Twenty a year of a front stop for a hand-pulled drawer. It catches a steel block under the drawer at the end of the opening travel and holds it there lightly with two magnets, 6 × 3 mm.

Datum: table top on the column's middle line, y rearward, z up. The fixture plate's front face is at y −150, 190 wide, z 25 to 37, with M5 threads 10 deep at x −80, 0 and 80, z 31. The base below has its top at z 25 and its front edge at y −162. The steel block arrives at y −150, x ±20, z 39 to 49; its magnets belong at x ±14, z 43. The drawer's underside passes at z 49. Two guide rails, at x ±60, also end at y −150 and are open there.

Pull: up to 100 N.

The bar must stand above the plate to meet the steel block, yet stay under the drawer. It runs from z 25 to 48, which leaves 1 mm below the drawer. At 190 long it matches the plate and also closes the ends of both rails.

Aluminium, milled and anodised, suits it: non-magnetic round the magnets and light to machine. A thickness of 12 brings its front flush with the base's edge.

The magnet pockets are Ø6.1 and 3.1 deep, so the magnets lie 0.1 mm back and the bar takes the blow.

With 100 N at the top edge the bar tips about its lower edge: 100 × 23 = 2.3 N m. The screws lie 6 mm above that edge, so together they take 383 N. One M5 could bear that alone. Plain Ø5.5 holes are enough, and 20 mm screws reach 8 mm into the plate.

The part in build123d (millimetres):

```python
"""Front bar."""

import math
from build123d import *

UP = (0, 0, 1)
REAR = (0, 1, 0)
RIGHT = (1, 0, 0)
CLEAR = {3: 3.4, 4: 4.5, 5: 5.5, 6: 6.6, 8: 9.0, 10: 11.0}
BASE_T = 25
RAILS = {"Z": dict(w=15, h=15, waist=11, pitch=60, screw=4, hole=4.5, head=7.5, sink=5.3, top=28, gap=4.3, wide=34, long=61.4, steel=39.4, bx=26, by=26, deep=5),
         "X": dict(w=15, h=10, waist=12.6, pitch=40, screw=3, hole=3.5, head=6, sink=4.5, top=16, gap=4, wide=32, long=58.8, steel=43.4, bx=25, by=25, deep=4),
         "Y": dict(w=12, h=8, waist=10, pitch=25, screw=3, hole=3.5, head=6, sink=4.5, top=13, gap=3, wide=27, long=45.4, steel=32.4, bx=20, by=20, deep=3.5),
         "drawer": dict(w=12, h=8, waist=10, pitch=25, screw=3, hole=3.5, head=6, sink=4.5, top=13, gap=3, wide=27, long=34.7, steel=21.7, bx=15, by=20, deep=3.5)}
GROOVE = {"X": 3, "Y": 1, "drawer": 1}
SUB_W = 190
SUB_T = 12
SUB_Y = (-150, 90)
SUB_TOP = BASE_T + SUB_T
BAR_T = 12
FRONT_BAR_H = 23
FRONT_BAR_SCREWS = (-80, 0, 80)
DRAWER_RAIL_Z = SUB_TOP - GROOVE["drawer"]
DRAWER_Z = DRAWER_RAIL_Z + RAILS["drawer"]["top"]
KEEPER = (40, 12, 10)
KEEPER_MAGNET_X = 14
SMALL_MAGNET = (6, 3)
HANGING = (Align.CENTER, Align.CENTER, Align.MAX)


def pose(point, way=UP, across=None):
    """A place whose z axis points along way."""
    return Plane(origin=point, z_dir=way, x_dir=across or (RIGHT if abs(way[0]) < 0.5 else REAR)).location


def on(way, points):
    """Places on a face that looks along way."""
    return Locations(*[pose(point, way) for point in points])


def upright(y):
    """A sketch plane (x, z) at y; it extrudes toward the front."""
    return Plane.XZ.offset(-y)


def span(size, middle=0):
    return middle - size / 2, middle + size / 2


def drilled(d, depth):
    Cylinder(d / 2, depth, align=HANGING, mode=Mode.SUBTRACT)


def outline(corners):
    """A face through corners (x, y) or (x, y, radius)."""
    turns = []
    for before, here, after in zip(corners[-1:] + corners[:-1], corners, corners[1:] + corners[:1]):
        point, radius = Vector(here[:2]), here[2] if len(here) > 2 else 0
        back, ahead = (Vector(before[:2]) - point).normalized(), (Vector(after[:2]) - point).normalized()
        half = math.radians(back.get_angle(ahead)) / 2
        reach = radius / math.tan(half)
        turns.append((point + back * reach, radius and point + (back + ahead).normalized() * (radius / math.sin(half) - radius), point + ahead * reach))
    edges = []
    for (start, middle, end), following in zip(turns, turns[1:] + turns[:1]):
        if middle:
            edges.append(Edge.make_three_point_arc(start, middle, end))
        if (following[0] - end).length > 1e-6:
            edges.append(Edge.make_line(end, following[0]))
    return Face(Wire(edges))


def oblong(xs, ys, radius=0):
    return [(xs[0], ys[0], radius), (xs[1], ys[0], radius), (xs[1], ys[1], radius), (xs[0], ys[1], radius)]


def prism(plane, corners, amount, mode=Mode.ADD):
    """Sketches the corners on the plane and extrudes them along its normal."""
    extrude(plane * outline(corners), amount, dir=plane.z_dir, mode=mode)


OPEN_CATCHES = [(x, SUB_Y[0], DRAWER_Z - KEEPER[2] / 2 - 1) for x in (-KEEPER_MAGNET_X, KEEPER_MAGNET_X)]

with BuildPart() as bar:
    prism(upright(SUB_Y[0]), oblong(span(SUB_W), (BASE_T, BASE_T + FRONT_BAR_H), 2), BAR_T)
    with on(REAR, [(x, SUB_Y[0], BASE_T + SUB_T / 2) for x in FRONT_BAR_SCREWS]):
        drilled(CLEAR[5], BAR_T)
    with on(REAR, OPEN_CATCHES):
        drilled(SMALL_MAGNET[0] + 0.1, SMALL_MAGNET[1] + 0.1)

result = bar.part
```
